- Carries the right end of a springy bumper band on a cart, and turns a safety switch when the band is pushed.
- Datum: the upright pivot axis; heights from the floor.
- Pivot pin: 12 mm, fixed in this part. Its bearing block starts 50 high.
- Band: 1 x 80 mm, from 30 to 110 high, inner face 112.5 outward of the pivot. Two M6 screws hold it, 75 ahead, 53 and 87 high.
- Return spring: on an 8 mm pin, 45 ahead and 2 inward.
- Behind lies the frame's flat front, 25 from the pivot, from 77 inward to a corner 51 outward.
- Motion: 0 to 40° outward; the frame itself ends the swing both ways.
- Pushes of 10 to 50 N trip it. Indoors; 200 a year.

The pivot needs a level plate and the band an upright face, so one folded piece serves both: a foot under the bearing block, and a leg at its outer edge. Laser-cut S235 of 6 mm gives the two M6 threads one diameter of length. The leg is 72 mm long and ends 100 high.

The foot's outline also makes the stops. A tail bears on the frame's front at rest. A heel, cut at 40° to the tail, lies flat on the same face at the end of the swing. No separate stop pins are needed.

The band sits far outside the frame's corner, so the foot is cut back to a neck there. Without it, the plate would strike that corner before 40°. The pivot pin is welded into a 12.1 mm hole, and the spring's pin is pressed into its own.

The part in CadQuery (millimetres):

```python
"""Bumper shoe right. x runs to the rear, y outward, z up from the floor; the pivot axis stands at x = -512, y = 262."""

from math import cos, radians, sin
import cadquery as cq


def polar(r, angle, about=(0, 0)):
    return (about[0] + r * cos(radians(angle)), about[1] + r * sin(radians(angle)))


SIDES = (-1, 1)  # left, right
HALF = 313  # half the width of the frame
BOX_FRONT = -487
PIN_HOLE = 12.1
BAND_T = 1
BAND_Z = 30
BAND_RIGHT = 375
PIVOT_AHEAD, BUMPER_Y, BUMPER_Z, BUMPER_SWING = 25, 262, 70, 40  # the upright pivot, ahead of the frame's front; the height midway between the leg's screws; the swing
BUMPER_X = BOX_FRONT - PIVOT_AHEAD
SHOE_T = 6
SHOE_H = 60
SHOE_LEG = (-100, -28)
SHOE_SCREWS = [(BUMPER_X - 75, BUMPER_Z + s * 17) for s in SIDES]
BUMPER_PEG = (-45, -2)
BUMPER_PEG_D = 8


def at_pivot(point):
    """A place that is given rearward and outward of the pivot."""
    return (BUMPER_X + point[0], BUMPER_Y + point[1], *point[2:])


leg = BAND_RIGHT - BUMPER_Y - (BAND_T + SHOE_T) / 2
flat, (front, rear) = leg - 2 * SHOE_T, SHOE_LEG
tail = [(10, -48, 5), (PIVOT_AHEAD, -48, 3), (PIVOT_AHEAD, -32, 3), (17, -14, 10)]
heel = [(*polar(s, BUMPER_SWING + 90, polar(PIVOT_AHEAD, BUMPER_SWING)), 3) for s in (6, 20)]
neck = [(rear + 8, HALF - BUMPER_Y + 3, 10)]  # a long foot is cut back here, to swing round the frame's corner

# the foot; a corner's third number is its radius
corners = [at_pivot(p) for p in [*tail, *heel, *neck, (rear + 8, flat - SHOE_T, 2), (rear, flat - SHOE_T, 2), (rear, flat), (front, flat), (front, flat - 12, 5), (-54, -14, 10)]]
foot = cq.Workplane("XY", origin=(0, 0, BAND_Z)).polyline([c[:2] for c in corners]).close().extrude(SHOE_T)
for x, y, *radius in corners:
    if radius:
        foot = foot.edges(cq.selectors.NearestToPointSelector((x, y, BAND_Z + SHOE_T / 2))).fillet(radius[0])

foot = foot.cut(
    cq.Workplane("XY", origin=(0, 0, BAND_Z)).pushPoints([at_pivot((0, 0))]).circle(PIN_HOLE / 2).extrude(SHOE_T)
).cut(
    cq.Workplane("XY", origin=(0, 0, BAND_Z)).pushPoints([at_pivot(BUMPER_PEG)]).circle(BUMPER_PEG_D / 2).extrude(SHOE_T)
)

# the folded leg, with an inside radius of SHOE_T
outer = BUMPER_Y + leg + SHOE_T / 2
inner = outer - SHOE_T
upright = (
    cq.Workplane("YZ", origin=(BUMPER_X + front, 0, 0))
    .moveTo(BUMPER_Y + flat, BAND_Z)
    .lineTo(outer - 2 * SHOE_T, BAND_Z)
    .tangentArcPoint((outer, BAND_Z + 2 * SHOE_T), relative=False)
    .lineTo(outer, BUMPER_Z + SHOE_H / 2)
    .lineTo(inner, BUMPER_Z + SHOE_H / 2)
    .lineTo(inner, BAND_Z + 2 * SHOE_T)
    .tangentArcPoint((inner - SHOE_T, BAND_Z + SHOE_T), relative=False)
    .lineTo(BUMPER_Y + flat, BAND_Z + SHOE_T)
    .close()
    .extrude(rear - front)
)
screws = cq.Workplane("XZ", origin=(0, inner, 0)).pushPoints(SHOE_SCREWS).circle(6 / 2).extrude(-SHOE_T)

result = foot.union(upright).cut(screws)
```
